Seal the joint between a flat metal plate and a printed cover on a trolley's outdoor computer housing. The cover measures 376 × 88 mm outside. Its ledge for the seal is 4.5 mm wide and begins 1.5 mm inside that outline; it steps round the inner sides of eight screw pillars, each 8 mm square, centred at (±184, ±40) and (±62, ±40) from the middle. All corners of the ledge are rounded to a radius of 2 mm, on both its edges and so also where it meets the pillars. With the cover's lip hard against the plate, 2 mm remain between ledge and plate. The cover comes off for service and goes back on with the same seal. Three seals a year, for rain and summer heat.

With a fixed gap of 2 mm, the free choice is how thick and how soft the seal is. A 2 mm sheet would only touch. I take closed-cell EPDM foam of 3 mm, squeezed by a third: enough to follow a printed ledge, while the lip stops the cover before the foam is crushed.

The ring is 4 mm wide, which leaves 0.25 mm on either side in the ledge. It passes inside all eight pillars, so the screw holes lie outside the seal and water in them does no harm.

A round cord wouldn't follow the square steps round the pillars. A flat ring cut by laser does, in one piece without a joint, and three a year don't justify a cutting die. The foam is self-adhesive and goes on the flat plate, so it stays put when the cover is taken off.

The part in CadQuery (millimetres):

```python
"""Head gasket."""

import cadquery as cq

SEAL_W = 4
SEAL_T = 3
SEAL_LIP = 1.5
SEAL_PLAY = 0.25
COVER_L = 376
COVER_H = 88
COVER_PILLAR = 8
COVER_MIDDLE = 62
COVER_SCREWS = [(s * x, y * (COVER_H - COVER_PILLAR) / 2) for x in ((COVER_L - COVER_PILLAR) / 2, COVER_MIDDLE) for s in (-1, 1) for y in (-1, 1)]
COVER_PLAN = (COVER_L, COVER_H, COVER_SCREWS, COVER_PILLAR)


def within(plan, from_wall, from_pillar):
    """The room that stays so far from a housing's outside and from its pillars."""
    length, width, pillars, pillar = plan
    posts = (
        cq.Workplane("XY")
        .pushPoints(pillars)
        .rect(pillar + 2 * from_pillar, pillar + 2 * from_pillar)
        .extrude(SEAL_T)
    )
    return (
        cq.Workplane("XY")
        .rect(length - 2 * from_wall, width - 2 * from_wall)
        .extrude(SEAL_T)
        .cut(posts)
        .edges("|Z")
        .fillet(2)
    )


plan = COVER_PLAN

seal = within(plan, SEAL_LIP + SEAL_PLAY, SEAL_PLAY).cut(
    within(plan, SEAL_LIP + SEAL_PLAY + SEAL_W, SEAL_PLAY + SEAL_W)
)

result = seal
```
